Design the rising platform of a 100 kg lifting turntable. Datum: the lift axis; forward is +y.

It joins:
- a lifting screw on the axis, with an 18 mm end and a 6 mm key. The screw must not turn, but needs a little sideways float;
- four 25 mm guide shafts below, at x and y of ±110 mm, with M12 threads in their ends;
- a slewing ring on top: eight M8 screws on a 174 mm circle, the first at 22.5 degrees, and two 6 mm dowels on that circle, front and rear;
- a gearmotor hanging at y = -140: 40 mm pilot, four M5 on 52 mm;
- an M12 sensor at x = -63, and its cable's clip;
- a thin round cover outside it. Both rise through a 404 mm opening.

Load: 1.3 kN down, and 310 Nm of tilt, which the four shafts share. Make it light. 200 a year.

All the neighbours meet two parallel faces, so a flat disc is enough: S235, 10 mm thick and 390 mm across, which leaves 7 mm all round for the cover and its gap. It is laser-cut; pilots, pockets and dowel holes are then milled in one set-up, so gear distance and guides agree.

- **Guides:** each shaft sits in a pocket 4 mm deep, with a 13.5 mm hole for its M12 screw. The pocket places the shaft and the screw clamps it.
- **Screw seat:** 18.5 mm for an 18 mm end, which gives 0.25 mm of float each way. A broached keyway on +x stops rotation. It is 6.5 mm wide for a 6 mm key, since a 6 mm keyway would stop the float along y; the screw can turn little more than a degree each way.
- **Windows:** three, at the front and both sides, save about 2.8 kg. The rear stays whole for the gearmotor. The arms between windows are at least 49 mm wide; a shaft's share of 78 Nm gives 95 MPa there.
- **Rim:** four M4 threads go radially into the edge for the cover.

CAD program (build123d, mm):

```python
"""Carriage."""

import math
from build123d import *

UP = (0, 0, 1)
DOWN = (0, 0, -1)
LEFT = (-1, 0, 0)
RIGHT = (1, 0, 0)
AHEAD = (0, 1, 0)
SIDES = (-1, 1)  # left, right
FLIP = Rot(180, 0, 0)
HANGING = (Align.CENTER, Align.CENTER, Align.MAX)


def circle_of(diameter, count, start=0):
    """Points evenly spaced on a bolt circle."""
    return on_circle(diameter, [start + k * 360 / count for k in range(count)])


def on_circle(diameter, angles):
    return [(diameter / 2 * math.cos(math.radians(a)), diameter / 2 * math.sin(math.radians(a))) for a in angles]


def corners_of(dx, dy):
    """The four corners of a dx by dy hole pattern."""
    return [(sx * dx / 2, sy * dy / 2) for sx in SIDES for sy in SIDES]


def about(centres, points):
    """A hole pattern repeated about each centre."""
    return [(cx + x, cy + y) for cx, cy in centres for x, y in points]


def place(x, y, z, way=UP, side=None):
    """A place whose z axis points along way and whose x axis points along side."""
    return Location(Plane((x, y, z), x_dir=side or (AHEAD if abs(way[0]) > 0.9 else RIGHT), z_dir=way))


def under(points, z):
    """Places on a face that looks down."""
    return [Pos(x, y, z) * FLIP for x, y in points]


def within(frames, places):
    """The same places in each of several frames."""
    return [frame * spot for frame in frames for spot in places]


PITCH = {2.5: 0.45, 3: 0.5, 4: 0.7, 5: 0.8, 6: 1, 8: 1.25, 12: 1.75}
CLEAR = {2.5: 2.9, 3: 3.4, 4: 4.5, 5: 5.5, 6: 6.6, 8: 9, 12: 13.5}
RIB_X = 199.5  # used only by TURN_CLIP
DECK_Z = 170
FIT, LEAD_IN = 0.03, 0.5  # added to the guide shafts' diameter for their pockets; the chamfer of a milled seat
REDUCER_PILOT = 40
REDUCER_BOLTS = circle_of(52, 4, 45)
SCREW_SEAT = 18.5
SCREW_KEYWAY = (6.5, 11.8)  # width and reach; the 6 mm key floats in it as the screw's end does in its seat
MODULE = 2
RING_TEETH = 120
TURN_PINION_TEETH = 20
CARRIAGE_Z = 236
CARRIAGE_T = 10
CARRIAGE_D = 390
CARRIAGE_WINDOW = (108, 183, 32)
GUIDES = corners_of(220, 220)
GUIDE_D = 25
GUIDE_POCKET = 4
PROBE_D = 12  # M12 x 1 proximity switches
TURN_Y = -MODULE * (RING_TEETH + TURN_PINION_TEETH) / 2
RING_BOLTS = circle_of(174, 8, 22.5)
RING_DOWELS = circle_of(174, 2, 90)
DOWEL_SEAT = 5.97
ZERO_X = -63
SKIRT_ANGLES = (45, 135, 225, 315)
SKIRT_THREAD = 9
SKIRT_SCREWS = [Rot(0, 0, a) * place(CARRIAGE_D / 2, 0, CARRIAGE_T / 2, RIGHT) for a in SKIRT_ANGLES]  # on the carriage's rim
CLIP_SCREW = Pos(10, 0)
TURN_CLIP = place(RIB_X, -230, 106, LEFT, UP)  # the motor clips sit on other parts; only ZERO_CLIP is screwed to this one
MOTOR_CLIPS = [place(s * 150, -100, DECK_Z, DOWN, (s, 0, 0)) for s in SIDES] + [TURN_CLIP]
ZERO_CLIP = place(-98, 0, CARRIAGE_Z, DOWN, AHEAD)
CLIP_SCREWS = within(MOTOR_CLIPS + [ZERO_CLIP], [CLIP_SCREW])


def outline(points):
    """A face in the XY plane; a point's third number rounds that corner."""
    face = Face(Wire.make_polygon([p[:2] for p in points]))
    for x, y, radius in (p for p in points if len(p) > 2):
        face = face.fillet_2d(radius, [face.vertices().sort_by_distance((x, y, 0))[0]])
    return face if face.normal_at().Z > 0 else -face


def holes(places, diameter, depth):
    """Holes that go depth into the face at each place."""
    with Locations(*places):
        Cylinder(diameter / 2, depth, align=HANGING, mode=Mode.SUBTRACT)


def seats(places, diameter, depth):
    """Bores with a lead-in."""
    holes(places, diameter, depth)
    with Locations(*places):
        Cone(diameter / 2, diameter / 2 + LEAD_IN, LEAD_IN, align=HANGING, mode=Mode.SUBTRACT)


def blind_threads(places, thread, depth):
    """Tapped holes, drilled three pitches deeper than their thread."""
    holes(places, thread, depth)
    holes(places, round(thread - PITCH[thread], 1), depth + 3 * PITCH[thread])


def keyway(width, reach, z0, z1, mode=Mode.SUBTRACT):
    """A keyway, or a key, on +x."""
    with Locations((0, 0, z0)):
        Box(reach, width, z1 - z0, align=(Align.MIN, Align.CENTER, Align.MIN), mode=mode)


inner, outer, half = CARRIAGE_WINDOW
with BuildSketch() as window:
    Circle(outer)
    Circle(inner, mode=Mode.SUBTRACT)
    add(outline([(0, 0), *on_circle(4 * outer, (-half, half))]), mode=Mode.INTERSECT)
    fillet(window.vertices().filter_by(lambda v: abs(v.Y) > 1), 12)
with BuildPart() as carriage:
    with BuildSketch():
        Circle(CARRIAGE_D / 2)
        with PolarLocations(0, 3, 0, 270):
            add(window.sketch, mode=Mode.SUBTRACT)
    extrude(amount=CARRIAGE_T)
    seats(under(GUIDES, 0), GUIDE_D + FIT, GUIDE_POCKET)
    holes(under(GUIDES, 0), CLEAR[12], CARRIAGE_T)
    seats(under([(0, 0)], 0), SCREW_SEAT, CARRIAGE_T)
    keyway(*SCREW_KEYWAY, 0, CARRIAGE_T)
    seats(under([(0, TURN_Y)], 0), REDUCER_PILOT, CARRIAGE_T)
    holes(under(about([(0, TURN_Y)], REDUCER_BOLTS), 0), CLEAR[5], CARRIAGE_T)
    holes(under(RING_BOLTS, 0), 8, CARRIAGE_T)
    holes(under(RING_DOWELS, 0), DOWEL_SEAT, CARRIAGE_T)
    holes(under([(ZERO_X, 0)], 0), PROBE_D + 0.5, CARRIAGE_T)
    holes([Pos(0, 0, -CARRIAGE_Z) * CLIP_SCREWS[-1]], 4, CARRIAGE_T)
    blind_threads(SKIRT_SCREWS, 4, SKIRT_THREAD)

result = carriage.part
```
